The front ring of an outdoor stage light holds its window and closes the optics room against rain and water jets. Distances run forwards from its joint with a spacer ring. The window, 204 mm across and 4 mm thick, has its front face at 37.8 mm and seals forwards on a 197 x 3.5 mm O-ring, squeezed by 25%. A plastic ring behind the window snaps in with four barbs that reach 105.3 mm radius and catch 4.7 mm from the joint. The joint has a 213 x 2.5 mm O-ring, also at 25%, and 14 M4 x 45 cap screws on 114 mm radius, whose tips must reach 41 mm behind the joint. The spacer is 238 mm across, with 36 mm wide shoulders reaching 125 mm either side. Lenses fill a 182 mm circle. 4,000 a year.

A rigid ring with a lip, ribs and two hollow shoulders suits die casting. A380 keeps the joint flat between the screws, and the joint face is milled and left bare when the rest is powder-coated.

The window loads from behind against a lip 3.6 mm thick. The lip starts 2.6 mm ahead of the glass, which is the O-ring's 3.5 mm less 25%. The opening is 194 mm, so it clears the lenses by 6 mm all round.

The flange is 4 mm thick, so the 45 mm screws reach 41 mm behind the joint. The joint's O-ring groove is 1.9 mm deep, and the flange closes metal to metal, so the screws can't over-squeeze it.

A milled groove from 4 to 8 mm inside the joint catches the barbs. The shoulders carry on the spacer's outline and are cored. Their walls are 3 mm at the joint and the sides, but thin to 1.3 mm at the rounded front. That is thin for A380, though castable over so small an area, and the pockets lie outside the joint's O-ring, so a crack there can't let water into the optics room. Eighteen ribs run up the outside.

The model, in CadQuery:

```python
"""Bezel. z runs forwards, and the joint with the spacer ring lies at z = 73 (SEAM), not at 0."""

import math
import cadquery as cq


def polar(radius, *angles):
    return [(radius * math.cos(math.radians(a)), radius * math.sin(math.radians(a))) for a in angles]


def fourfold(*angles):
    return [b for a in angles for b in (a, 180 - a, 180 + a, -a)]


FRONT = 117
LEDGE = 77
SEAM = 73
BODY_R = 119.5
FRONT_R = 105
OPENING_R = 97
FOOT_R = 108.5
WALL = 3
PAD_X = 125
PAD_W = 36
BEZEL_RIBS = [*fourfold(18, 36, 54, 72), 90, 270]
BEZEL_SCREWS = polar(114, *fourfold(14, 42, 63), 86, 266)
DIMPLES = polar(101.5, *fourfold(45))
SEAL = (213, 2.5)
WINDOW_SEAL = (197, 3.5)
SQUEEZE = 0.25
GROOVE_W = 1.4
GLASS_T = 4
GLASS_Z = 106.8
LIP = GLASS_Z + GLASS_T + (1 - SQUEEZE) * WINDOW_SEAL[1]
CATCH_Z = SEAM + 4
CATCH_W = 4
CATCH_R = 105.3
YOKE_X = 128


def profile(*corners):
    """A face through the corners; a third value rounds that corner."""
    points = [c[:2] for c in corners]
    sketch = cq.Sketch().polygon([*points, points[0]])
    for u, v, radius in (c for c in corners if len(c) == 3):
        sketch = sketch.vertices(cq.selectors.NearestToPointSelector((u, v, 0))).fillet(radius).reset()
    return cq.Workplane("XZ").placeSketch(sketch)


def bow(foot, tip, rise, inner=90):
    """The outline of a rib: an arc from foot to tip, closed toward the axis."""
    return (
        cq.Workplane("XZ")
        .moveTo(*foot)
        .sagittaArc(tip, math.copysign(rise, foot[1] - tip[1]))
        .lineTo(inner, tip[1])
        .lineTo(inner, foot[1])
        .close()
    )


def turned(section):
    return section.revolve(360, (0, 0, 0), (0, 1, 0))


def wedge(z0, w0, z1, w1):
    """A slab about the xz plane, w0 wide at z0 and w1 at z1."""
    return (
        cq.Workplane("YZ", origin=(-YOKE_X, 0, 0))
        .polyline([(w0 / 2, z0), (w1 / 2, z1), (-w1 / 2, z1), (-w0 / 2, z0)])
        .close()
        .extrude(2 * YOKE_X)
    )


def blade(section, z0, w0, z1, w1, edge):
    """A drafted rib or shoulder on +x, with its outer edges rounded."""
    width = max(w0, w1)
    return (
        section.extrude(2 * width)
        .translate((0, width, 0))
        .intersect(wedge(z0, w0, z1, w1))
        .edges()
        .filter(lambda e: abs(e.startPoint().z - e.endPoint().z) > 1 and e.Center().x > 95)
        .fillet(edge)
    )


def around(body, shape, angles):
    for a in angles:
        body = body.union(shape.rotate((0, 0, 0), (0, 0, 1), a))
    return body


def groove(ring, z):
    """The groove for an O-ring, sunk from the face at z; the ring clings to its inner wall."""
    bore, cord = ring
    inner, outer, depth = bore / 2, bore / 2 + GROOVE_W * cord, cord * (1 - SQUEEZE)
    return cq.Workplane("XY", origin=(0, 0, z)).circle(outer).circle(inner).extrude(depth)


def cast_bezel():
    body = turned(profile((0, SEAM), (BODY_R - 0.5, SEAM), (BODY_R - 0.7, LEDGE), (FOOT_R, LEDGE, 1),
                          (FRONT_R, FRONT - 0.7), (FRONT_R - 0.7, FRONT), (0, FRONT)))
    rib = bow((BODY_R - 1.4, LEDGE - 1), (FRONT_R - 0.5, FRONT - 2), 2.6)
    body = around(body, blade(rib, LEDGE - 1, 4.6, FRONT, 2.4, 0.8), BEZEL_RIBS)
    bulge = profile((90, SEAM), (PAD_X, SEAM), (PAD_X - 0.6, SEAM + 24, 36), (FRONT_R - 1.5, FRONT - 0.8), (90, FRONT - 0.8))
    body = around(body, blade(bulge, SEAM, PAD_W, FRONT, PAD_W - 5, 2), (0, 180))
    body = body.cut(turned(profile((0, SEAM), (105, SEAM), (102.2, LIP), (OPENING_R, LIP), (OPENING_R + 0.6, FRONT), (0, FRONT))))

    # the bulges are cored
    slab = wedge(SEAM, PAD_W - 2 * WALL, FRONT, PAD_W - 2 * WALL - 5)
    outer = turned(profile((111, SEAM), (PAD_X - WALL, SEAM), (PAD_X - WALL - 0.9, SEAM + 23, 24), (112.1, SEAM + 34, 1)))
    inner = turned(profile((95, SEAM), (105.5, SEAM), (104.3, GLASS_Z + GLASS_T), (95, GLASS_Z + GLASS_T)))
    body = body.cut(outer.intersect(slab)).cut(inner.intersect(slab))

    dimple = cq.Solid.makeCone(2.5 / 2, 3 / 2, 1.2)
    dimples = (
        cq.Workplane("XY", origin=(0, 0, FRONT - 1.2))
        .pushPoints(DIMPLES)
        .eachpoint(lambda loc: dimple.moved(loc))
    )
    return body.cut(dimples)


catch = cq.Workplane("XY", origin=(0, 0, CATCH_Z)).circle(CATCH_R).extrude(CATCH_W)
screws = cq.Workplane("XY", origin=(0, 0, SEAM)).pushPoints(BEZEL_SCREWS).circle(4.5 / 2).extrude(LEDGE + 0.1 - SEAM)

result = cast_bezel().cut(groove(SEAL, SEAM)).cut(catch).cut(screws)
```
